Two fixed plates hold the ends of a pair of guide rods in an air slide and bolt it to a machine. Design one plate to serve at either end. Datum: midway between the rods on the plate's inner face; x outward, y toward the machine.
- Rods 13.97 mm, at z ±17.5, ending at x 14.5 in a chamfer 0.6 mm deep and 1 mm long; each has a flat facing -y at x 8
- R1/8 fittings enter the rods from outside, speed controllers at one end and plugs at the other: 8 mm of thread, of which a controller has 5 mm in the rod and a plug 6.5 mm
- M8 x 1 stop bolt at y 8, z 0; blow 1,690 N outward
- Each rod pushes outward with up to 505 N
- Machine face at y 18; M6 screws from behind or M5 from the front, at x 8, z ±33.5
- A tool sweeps past at y -16
- Switch rail: M3 in the lower end, at x 9, y -6.5 and x 5, y -1.5
- 4,000 a year, -10 to 60 °C

Parallel rods depend on where the two seats lie relative to the machine face, so these are cut in one set-up. The plate is milled from 6061-T6 flat bar, 16 x 32 x 84 mm, and anodised. Its front stands at y -14, 2 mm clear of the tool.

Each seat is bored 14 mm and leaves a 1.5 mm floor, with a 10.5 mm hole for the air fitting. The rod stops on this floor. At 505 N the floor sees about 8 MPa in shear (505 / (π x 13.5 x 1.5)). An M6 set screw from the front presses on each rod's flat.

The stop bolt's thread runs through all 16 mm, so the blow is spread over the full thickness. The machine holes are counterbored in front for M5 heads and tapped M6 for 12 mm from the back.

The rail holes are in both ends, so the plate can be turned round for the other side. They are blind and leave about 0.8 mm to the machine screw's hole and 0.6 mm to its counterbore.

The model, in CadQuery:

```python
"""End plate. +x is the outer face; x = 0 lies midway through the thickness, 8 mm outward of the brief's datum. Both ends have the rail holes, so that one piece serves left and right."""

import math
import cadquery as cq

ROD_PITCH = 35
STOP_Y = 8  # the stop bolt lies behind the rods' plane
MOUNT_PITCH = 67
EDGE = 0.5  # chamfer of the outer corners
MOUTH = 0.3  # chamfer of the holes
M3 = (3, 0.5, 2.5)
M6 = (6, 1, 5)
M8_FINE = (8, 1, 7)
DRILL_POINT = 140
REAM_SHORT = 0.5  # the finished bore stops so much short of the seat's floor
MOUNT_HOLE = 5.2
MOUNT_THREAD = 12
COUNTERBORE = 9.5
COUNTERBORE_DEPTH = 5.4
PLATE_T = 16
PLATE_W = 84
PLATE_H = 32
PLATE_FRONT = -14  # 2 clear of the tool
SEAT_LIP = 1.5  # floor of each rod's seat: the rods stop on it, and so set the plates' distance and hold them square
SEAT_HOLE = 10.5  # through that floor, for plug or speed controller
SEAT_STOCK = 0.5  # the seat is drilled so much smaller, then bored H7 to the rods' pitch
RAIL_HOLES = ((1, -6.5), (-3, -1.5))
RAIL_DRILL = 4.5  # blind: 0.8 of metal stays between its point and the mounting hole
RAIL_POINT = 118
RAIL_THREAD = RAIL_DRILL - 1.5 * M3[1]
ROD = 14
SIDES = (-1, 1)


def point(d, angle=DRILL_POINT):
    """Length of a drill's point."""
    return d / 2 / math.tan(math.radians(angle / 2))


def mouth(origin, inward):
    """The place of a hole: z runs into the metal."""
    return cq.Plane(origin, normal=inward).location


def turned(*outline):
    """A body of revolution about z through the points (radius, z)."""
    return cq.Workplane("XZ").polyline(outline).close().revolve(360, (0, 0), (0, 1)).val()


def hole(d, depth, thread=None, thread_depth=0, flat=False, angle=DRILL_POINT):
    """A chamfered hole along z, with a plain thread at its major diameter."""
    top = (thread[0] if thread else d) / 2
    tapped = [(top, thread_depth), (d / 2, thread_depth)] if thread and thread_depth < depth else []
    r = d / 2 if tapped else top
    return turned((0, 0), (top + MOUTH, 0), (top, MOUTH), *tapped, (r, depth), (0, depth + (0 if flat else point(d, angle))))


def mounting_hole(length):
    """Counterbored at z = 0 and tapped M6 from the far side."""
    bore, drill, thread = COUNTERBORE / 2, MOUNT_HOLE / 2, M6[0] / 2
    return turned((0, 0), (bore + MOUTH, 0), (bore, MOUTH), (bore, COUNTERBORE_DEPTH), (drill, COUNTERBORE_DEPTH), (drill, length - MOUNT_THREAD),
                  (thread, length - MOUNT_THREAD), (thread, length - MOUTH), (thread + MOUTH, length), (0, length))


def through_hole(d, length):
    """Chamfered at both mouths."""
    r = d / 2
    return turned((0, 0), (r + MOUTH, 0), (r, MOUTH), (r, length - MOUTH), (r + MOUTH, length), (0, length))


mounting = mounting_hole(PLATE_H)
seat, drilled, lip, floor = ROD / 2, (ROD - SEAT_STOCK) / 2, SEAT_HOLE / 2, PLATE_T - SEAT_LIP
rod_seat = turned((0, 0), (seat + MOUTH, 0), (seat, MOUTH), (seat, floor - REAM_SHORT), (drilled, floor - REAM_SHORT), (drilled, floor),
                  (lip, floor), (lip, PLATE_T - MOUTH), (lip + MOUTH, PLATE_T), (0, PLATE_T))
bolt_hole = through_hole(M8_FINE[0], PLATE_T)
set_screw = hole(M6[2], -PLATE_FRONT, M6, -PLATE_FRONT, flat=True)
rail = hole(M3[2], RAIL_DRILL, M3, RAIL_THREAD, angle=RAIL_POINT)

plate = (
    cq.Workplane("XY")
    .box(PLATE_T, PLATE_H, PLATE_W)
    .edges("|X")
    .chamfer(EDGE)
    .translate((0, PLATE_FRONT + PLATE_H / 2, 0))
)
for t in SIDES:
    plate = plate.cut(rod_seat.moved(mouth((-PLATE_T / 2, 0, t * ROD_PITCH / 2), (1, 0, 0))))
plate = plate.cut(bolt_hole.moved(mouth((PLATE_T / 2, STOP_Y, 0), (-1, 0, 0))))
for t in SIDES:
    plate = plate.cut(mounting.moved(mouth((0, PLATE_FRONT, t * MOUNT_PITCH / 2), (0, 1, 0))))
    plate = plate.cut(set_screw.moved(mouth((0, PLATE_FRONT, t * ROD_PITCH / 2), (0, 1, 0))))
    for x, y in RAIL_HOLES:
        plate = plate.cut(rail.moved(mouth((x, y, t * PLATE_W / 2), (0, 0, -t))))

result = plate
```
